- Gives a small toy's drive wheel its grip on smooth indoor floors, without marking them.
- Datum: the wheel's axis and the middle of its rim.
- Rim: acetal, 10.6 mm dia, 3 mm wide, with a central bead 11.4 mm dia and 1 mm wide. The bead has one flat, 0.3 mm deep.
- The axle runs 7.0 mm above the floor.
- Slot in the belly: reaches 2.1 mm inward and 1.8 mm outward of the datum; the wheel can shift 0.2 mm each way.
- Load: 0.12 N of weight at most; up to 1.1 mN m from the drive.
- It must stay on when the wheel is blocked and when the toy spins on the spot.
- Yearly need: 400,000.

Little sticks to acetal, so the tyre has to hold by its own stretch. Silicone grips smooth floors, leaves no marks and stretches easily over the bead.

Its bore is moulded at 10.1 mm for the 10.6 mm rim, a stretch of 5%. A groove 10.9 mm across and 1 mm wide takes the bead, which stops the tyre walking sideways in a spin. The rubber also covers the bead's flat.

The axle height fixes the tread at 14 mm. That is its size on the rim, where the stretch adds about 0.4 mm. A tread moulded at 14 mm would grow to 14.4 mm and lift the axle 0.2 mm too high, so it is moulded at 13.6 mm. At 3 mm wide the tyre keeps 0.1 mm from the slot's outer edge with the wheel fully shifted. Rounding the edges by 0.8 mm leaves a 1.4 mm flat tread and lets the tyre slide sideways more easily.

It is pressed round a core and stripped off, as the groove is an undercut that only rubber forgives.

The part in FreeCAD (millimetres):

```python
"""Tyre."""

import FreeCAD as App
import Part
from FreeCAD import Vector

WHEEL_D = 14
WHEEL_W = 3
RIM_D = 10.6
BEAD_D = 11.4
BEAD_W = 1
TYRE_STRETCH = 0.5
TREAD_GROWTH = 0.4  # what the stretch adds to the tread's diameter

# Drawn as moulded: its bore is smaller than the rim, and its tread grows to WHEEL_D once stretched on
tyre = Part.makeCylinder((WHEEL_D - TREAD_GROWTH) / 2, WHEEL_W, Vector(0, 0, -WHEEL_W / 2))
tyre = tyre.makeFillet(0.8, [e for e in tyre.Edges if isinstance(e.Curve, Part.Circle)])
bore = Part.makeCylinder((RIM_D - TYRE_STRETCH) / 2, WHEEL_W, Vector(0, 0, -WHEEL_W / 2))
bead = Part.makeCylinder((BEAD_D - TYRE_STRETCH) / 2, BEAD_W, Vector(0, 0, -BEAD_W / 2))

result = tyre.cut(bore).cut(bead)
Part.show(result)
```
